Please design the top cover of an indoor micro servo; it also hangs the servo from two rails. Sizes in mm; x along the case, z up from the servo's foot, origin mid-plan.

The 14×6.2 body below ends at z 14.85, with 0.8×0.8 pegs at (−6.2,−2.25) and (6.2,2.25). The rails are 14.2 apart, with 1.6 screws at 17.7 pitch. A 0.8 case screw enters from above at (−6.2,2.25); another, from below at (6.2,−2.25), ends at z 19.2 and must hold here.

Inside are a 0.6 pin at (2.29,−0.19) to z 19.5, its gear ending at z 16.7; a 1.1 journal at (−0.55,0), z 19.05–19.9, loaded 3 N, both over 4.6 wheels; and the output at (−3.65,0), with a 4.94 wheel to z 19.05 and a 3.3 journal to z 20.7, loaded 5 N. The output's lug, radius 2.3, 30° wide, top z 19.65, must stop 90° each side of −x. We build 300,000 yearly.

The cover has to be a bearing block as well as a lid. It is moulded in PA6, parted at the seam, with 0.45 mm walls thinned to about 0.4 mm beside two of the wheels.

The output journal runs in a 3.35 mm bore through the thick roof. Under it lies an arched pocket of 210°, and a 30° lug then has exactly 180° between its ends. The 1.1 mm journal gets a 1.13 mm blind bearing. The pin's top sits in a 0.61 mm hole in a post, which ribs tie to three walls.

One peg has a round hole and the other a short slot, so the two mouldings need not agree in length. The lower screw forms its thread over the last 2 mm, in a 0.64 mm pilot.

The ears are 0.85 mm thick, with 1.8 mm holes for the rail screws and a 0.2 mm round where they meet the body. The top also carries a cross groove, a small boss and a stepped well.

CAD program (build123d, mm):

```python
"""Upper case."""

import math
from build123d import *

LENGTH, WIDTH, CORNER_R = 14, 6.2, 0.35
WALL = 0.45
DRAFT = 0.5
LEAD_IN = 0.1
Z_LOWER = 4.4
Z_UPPER = 14.85
Z_TOP = 20.8
Z_EAVES, Z_EAVES_LOW = 20.6, 19.5  # top of the side walls; they fall toward the lead end
TOP_WIDTH, GROOVE = 5.4, 0.55
SHOULDER_RUN, SHOULDER_DROP = 0.7, 1.65  # slope at the motor end
PAD_RUN, PAD_DROP = 0.85, 0.7  # bevel at the lead end
SHOULDER_R, PAD_R = 6, 1.6  # both are crowned
EAR_SPAN, EAR_SIDE_SPAN, EAR_T, EAR_ROOT_R, EAR_EDGE_R = 20.6, 18.5, 0.85, 0.2, 0.1
EAR_HOLE_D, EAR_HOLE_PITCH = 1.8, 17.7
BOSS_AT, BOSS_D, BOSS_H, BOSS_EDGE_R = (2.6, -0.65), 1.85, 0.35, 0.15
BLEND_R = 0.08
WELL_AT, WELL_D, WELL_DEPTH, PIT_D, PIT_DEPTH = (1.1, 1.0), 1.5, 0.3, 0.9, 0.5
SLEEVE_INSET = 2.55
POST_X, POST_Y = 6.2, 2.25
POST_R, ROOM_R, FLOOR_R = 0.85, 0.25, 0.15
TOP_SCREW_AT, BOTTOM_SCREW_AT = (-POST_X, POST_Y), (POST_X, -POST_Y)
PEGS_AT = [(-POST_X, -POST_Y), (POST_X, POST_Y)]
PEG_D, PEG_H, PEG_PLAY, PEG_SLOT = 0.8, 0.8, 0.02, 0.1
SCREW_BOSS, SCREW_BOSS_R = 1.5, 0.5
SCREW_SEAT_DEPTH = 0.3
SCREW_L = 14.5
SCREW_HOLE_D, SCREW_PILOT_D, SCREW_GRIP, TIP_ROOM = 0.9, 0.64, 2, 0.55
MOTOR_AT = (LENGTH / 2 - SLEEVE_INSET, WIDTH / 2 - SLEEVE_INSET)
MESHES = [(0.12, 9, 29), (0.15, 9, 29), (0.15, 9, 29), (0.15, 9, 29), (0.2, 8, 23)]
SHIFT = 0.35
WHEEL_ADDENDUM = 1.2
CENTRES = [module * (pinion + wheel) / 2 for module, pinion, wheel in MESHES]
OUTPUT_AT = (-3.65, 0)
PIN_2_AT = (OUTPUT_AT[0] + CENTRES[4], 0)
MOTOR_TO_PIN_2 = math.dist(MOTOR_AT, PIN_2_AT)
PIN_1_BEARING = math.asin(MOTOR_AT[1] / MOTOR_TO_PIN_2) - math.acos((MOTOR_TO_PIN_2 ** 2 + CENTRES[1] ** 2 - CENTRES[0] ** 2) / (2 * MOTOR_TO_PIN_2 * CENTRES[1]))
PIN_1_AT = (PIN_2_AT[0] + CENTRES[1] * math.cos(PIN_1_BEARING), CENTRES[1] * math.sin(PIN_1_BEARING))
AXES_AT = [MOTOR_AT, PIN_1_AT, PIN_2_AT, PIN_1_AT, PIN_2_AT, OUTPUT_AT]
GEARS = [(12.75, 0.6, 1.65), (13.6, 0.6, 1.7), (14.45, 0.65, 2.25), (15.35, 1.25, 3.7)]
END_PLAY = 0.05
HEAD_ROOM = 0.1
TIP_GAP = 0.2
Z_PINS, PIN_D, PIN_L, PIN_BOSS_D = (11.5, 10), 0.6, 8, 1.6  # the second pin ends inside gear 4, and has the deeper seat
PIN_PLAY = 0.03
PIN_COVER_PLAY = 0.01
TRUNNION_D, TRUNNION_L = 1.1, 0.85  # journal on top of gear 4
RIB_T = 0.45
Z_CEILING, Z_VAULT, VAULT_FROM, VAULT_TO, VAULT_WIDTH = 19.15, 20.2, 0.35, 5.3, 4.9
JOURNAL_D, BORE_CHAMFER = 3.3, 0.2
JOURNAL_PLAY = 0.05
LUG_R, LUG_H, LUG_ANGLE, LUG_GAP = 2.3, 0.6, 30, 0.1
Z_POCKET = Z_CEILING + LUG_H + END_PLAY  # roof of the pocket in which the lug swings
TRAVEL = 180
UP = (Align.CENTER, Align.CENTER, Align.MIN)


def level(z):
    return Plane.XY.offset(z)


def polar(radius, degrees):
    return radius * math.cos(math.radians(degrees)), radius * math.sin(math.radians(degrees))


def bearing(start, end):
    return math.degrees(math.atan2(end[1] - start[1], end[0] - start[0]))


def lean(height):
    """What the draft takes off a wall over this height."""
    return height * math.tan(math.radians(DRAFT))


def drafted(plan, z_from, z_to, angle=DRAFT, blend=0):
    """The plan, extruded from one level to another, narrowing on the way, with its far edges rounded by blend."""
    with BuildPart() as block:
        extrude(level(z_from) * plan.sketch, z_to - z_from, dir=(0, 0, 1))
        walls = [face for face in block.faces() if abs(face.normal_at().Z) < 0.5]
        draft(walls, Plane((0, 0, z_from), z_dir=(0, 0, z_to - z_from)), angle)
        if blend:
            fillet(block.edges().group_by(Axis.Z)[-1 if z_to > z_from else 0], blend)
    return block.part


def rim(builder, diameter, z):
    """The circular edges of this diameter on this level."""
    return [e for e in builder.edges().filter_by(GeomType.CIRCLE) if math.isclose(2 * e.radius, diameter) and math.isclose(e.arc_center.Z, z)]


def wheel_tip_r(mesh):
    module, _, count = MESHES[mesh]
    return module * (count / 2 + WHEEL_ADDENDUM - SHIFT)


def sector(radius, angle):
    """A sector about +X."""
    with BuildSketch() as outline:
        with BuildLine():
            ThreePointArc(polar(radius, -angle / 2), (radius, 0), polar(radius, angle / 2))
            Polyline(polar(radius, angle / 2), (0, 0), polar(radius, -angle / 2))
        make_face()
    return outline.sketch


def gear_room(wheels):
    """Plan of the gear room: the inner walls, hollowed beside the given wheels, round the four posts."""
    with BuildSketch() as room:
        Rectangle(LENGTH - 2 * WALL, WIDTH - 2 * WALL)
        with GridLocations(2 * POST_X, 2 * POST_Y, 2, 2):
            Circle(POST_R, mode=Mode.SUBTRACT)
        fillet(room.vertices(), ROOM_R)
        for mesh in wheels:
            with Locations(AXES_AT[mesh + 1]):
                Circle(wheel_tip_r(mesh) + TIP_GAP)
    return room


def end_x(z):
    return LENGTH / 2 - lean(z - Z_UPPER)

z_shoulder, z_bevel = Z_TOP - SHOULDER_DROP, Z_TOP - PAD_DROP
shoulder = [(end_x(z_shoulder), z_shoulder), (end_x(z_shoulder) - SHOULDER_RUN, Z_TOP)]
bevel = [(PAD_RUN - end_x(z_bevel), Z_TOP), (-end_x(z_bevel), z_bevel)]
z_tip = Z_LOWER + SCREW_SEAT_DEPTH + SCREW_L
z_post = GEARS[2][0] + GEARS[2][2] + HEAD_ROOM
with BuildPart() as case:  # nylon, which fills these thin walls where ABS does not
    # hood, with rounded side edges
    with BuildSketch(mode=Mode.PRIVATE) as plan:
        Rectangle(LENGTH, WIDTH)
    add(drafted(plan, Z_UPPER, Z_TOP))
    with BuildSketch(Plane.XZ):
        with BuildLine():
            RadiusArc(*shoulder, -SHOULDER_R)
            Polyline(shoulder[1], (0, Z_EAVES), (-end_x(Z_EAVES_LOW), Z_EAVES_LOW), (-LENGTH / 2, Z_UPPER), (LENGTH / 2, Z_UPPER), shoulder[0])
        make_face()
        with Locations((0, Z_EAVES)):
            Rectangle(LENGTH, SHOULDER_DROP, align=(Align.CENTER, Align.MIN), mode=Mode.SUBTRACT)
    extrude(amount=WIDTH, both=True, mode=Mode.INTERSECT)
    fillet([e for e in case.edges() if abs(e.center().Y) > WIDTH / 3 and e.center().Z > Z_UPPER + EAR_T], CORNER_R)
    # output pad and top plate, with the groove between them
    with BuildSketch(Plane.XZ):
        with BuildLine():
            RadiusArc(*bevel, -PAD_R)
            Polyline(bevel[1], (-end_x(z_shoulder), z_shoulder), shoulder[0])
            RadiusArc(*shoulder, -SHOULDER_R)
            Line(shoulder[1], bevel[0])
        make_face()
        with Locations((0, Z_TOP)):
            Rectangle(GROOVE, 2 * SHOULDER_DROP, mode=Mode.SUBTRACT)
    extrude(amount=TOP_WIDTH / 2, both=True)
    with BuildSketch(level(z_shoulder)):
        with Locations(TOP_SCREW_AT):
            RectangleRounded(SCREW_BOSS, SCREW_BOSS, SCREW_BOSS_R)
    extrude(amount=Z_TOP - z_shoulder)
    with Locations((*BOSS_AT, Z_TOP)):
        Cylinder(BOSS_D / 2, BOSS_H, align=UP)
    fillet(case.edges().group_by(Axis.Z)[-1], BOSS_EDGE_R)
    fillet(rim(case, BOSS_D, Z_TOP), BLEND_R)
    # ears
    side_y = WIDTH / 2
    with BuildSketch(mode=Mode.PRIVATE) as plan:
        with BuildLine():
            for way in (-1, 1):
                ThreePointArc((way * EAR_SIDE_SPAN / 2, -side_y), (way * EAR_SPAN / 2, 0), (way * EAR_SIDE_SPAN / 2, side_y))
                Line((-EAR_SIDE_SPAN / 2, way * side_y), (EAR_SIDE_SPAN / 2, way * side_y))
        make_face()
    z_ear = Z_UPPER + EAR_T
    with BuildPart() as ears:
        add(drafted(plan, Z_UPPER, z_ear))
        fillet(ears.edges().group_by(Axis.Z)[-1], EAR_EDGE_R)
    with BuildSketch(Plane.XZ):
        for way in (-1, 1):
            with Locations((way * end_x(z_ear), z_ear)):
                Rectangle(2 * EAR_ROOT_R, 2 * EAR_ROOT_R)
            with Locations((way * (end_x(z_ear) + EAR_ROOT_R), z_ear + EAR_ROOT_R)):
                Circle(EAR_ROOT_R, mode=Mode.SUBTRACT)
    extrude(amount=TOP_WIDTH / 2, both=True)
    with Locations(level(Z_UPPER)):
        with GridLocations(EAR_HOLE_PITCH, 0, 2, 1):
            Cylinder(EAR_HOLE_D / 2, EAR_T, align=UP, mode=Mode.SUBTRACT)
    # gear room and the vault over the first pin, less the ribs that tie that pin's post to three walls
    with BuildSketch(mode=Mode.PRIVATE) as vault:
        with Locations(((VAULT_FROM + VAULT_TO) / 2, 0)):
            RectangleRounded(VAULT_TO - VAULT_FROM, VAULT_WIDTH, POST_R)
    with BuildSketch(mode=Mode.PRIVATE) as ribs:
        with Locations(PIN_1_AT):
            Rectangle(LENGTH / 2, RIB_T, align=(Align.MIN, Align.CENTER))
            Rectangle(RIB_T, WIDTH)
    with BuildPart(mode=Mode.SUBTRACT):
        add(drafted(gear_room((2, 4)), Z_UPPER, Z_CEILING))
        add(drafted(vault, Z_CEILING, Z_VAULT, blend=FLOOR_R))
        add(drafted(ribs, Z_VAULT, z_post + TIP_GAP), mode=Mode.SUBTRACT)
    # pad behind the well; it runs into wall, rib and post, and so leaves no fin on the mould's core
    with Locations((VAULT_FROM, WELL_AT[1], Z_VAULT)):
        Box(PIN_1_AT[0] - VAULT_FROM, WELL_D + 2 * LEAD_IN, PIT_DEPTH - LEAD_IN, align=(Align.MIN, Align.CENTER, Align.MAX))
    with Locations((*PIN_1_AT, z_post)):
        Cone(PIN_BOSS_D / 2 - lean(Z_VAULT - z_post), PIN_BOSS_D / 2, Z_VAULT - z_post, align=UP)
    # seat of the first pin, and bearing of gear 4
    with Locations(Plane((*PIN_1_AT, z_post), z_dir=(0, 0, -1))):
        CounterSinkHole((PIN_D + PIN_COVER_PLAY) / 2, PIN_D / 2 + 2 * LEAD_IN, Z_PINS[0] + PIN_L + TIP_GAP - z_post, 60)
    with Locations(Plane((*PIN_2_AT, Z_CEILING), z_dir=(0, 0, -1))):
        CounterSinkHole((TRUNNION_D + PIN_PLAY) / 2, TRUNNION_D / 2 + LEAD_IN, TRUNNION_L, 90)
    # output bearing; the ends of the pocket under it, on the side away from gear 4, are the stops
    with Locations((*OUTPUT_AT, Z_TOP)):
        CounterSinkHole((JOURNAL_D + JOURNAL_PLAY) / 2, (JOURNAL_D + JOURNAL_PLAY) / 2 + BORE_CHAMFER, Z_TOP - Z_CEILING, 90)
    extrude(Pos(*OUTPUT_AT, Z_CEILING) * Rot(Z=180) * sector(LUG_R + LUG_GAP, TRAVEL + LUG_ANGLE), Z_POCKET - Z_CEILING, mode=Mode.SUBTRACT)
    with Locations((*OUTPUT_AT, Z_CEILING)):
        Cone((JOURNAL_D + JOURNAL_PLAY) / 2 + LEAD_IN, (JOURNAL_D + JOURNAL_PLAY) / 2, 3 * LEAD_IN, align=UP, mode=Mode.SUBTRACT)
    # stepped well in the top plate
    with Locations((*WELL_AT, Z_TOP)):
        CounterBoreHole(PIT_D / 2, WELL_D / 2, WELL_DEPTH, PIT_DEPTH)
    fillet(rim(case, WELL_D, Z_TOP), BLEND_R)
    # screw holes
    with Locations((*TOP_SCREW_AT, Z_TOP)):
        Hole(SCREW_HOLE_D / 2)
    with Locations((*BOTTOM_SCREW_AT, Z_UPPER)):
        Cylinder(SCREW_HOLE_D / 2, z_tip - SCREW_GRIP - Z_UPPER, align=UP, mode=Mode.SUBTRACT)
        Cylinder(SCREW_PILOT_D / 2, z_tip + TIP_ROOM - Z_UPPER, align=UP, mode=Mode.SUBTRACT)
    # a round hole for the peg beside the output, and a slot for the other, so that they need not agree in length
    with BuildSketch(level(Z_UPPER)):
        with Locations(PEGS_AT[0]):
            Circle((PEG_D + PEG_PLAY) / 2)
        with Locations(PEGS_AT[1]):
            SlotCenterToCenter(PEG_SLOT, PEG_D + PEG_PLAY, rotation=bearing(*PEGS_AT))
    extrude(amount=PEG_H + 2 * LEAD_IN, mode=Mode.SUBTRACT)

result = case.part
```
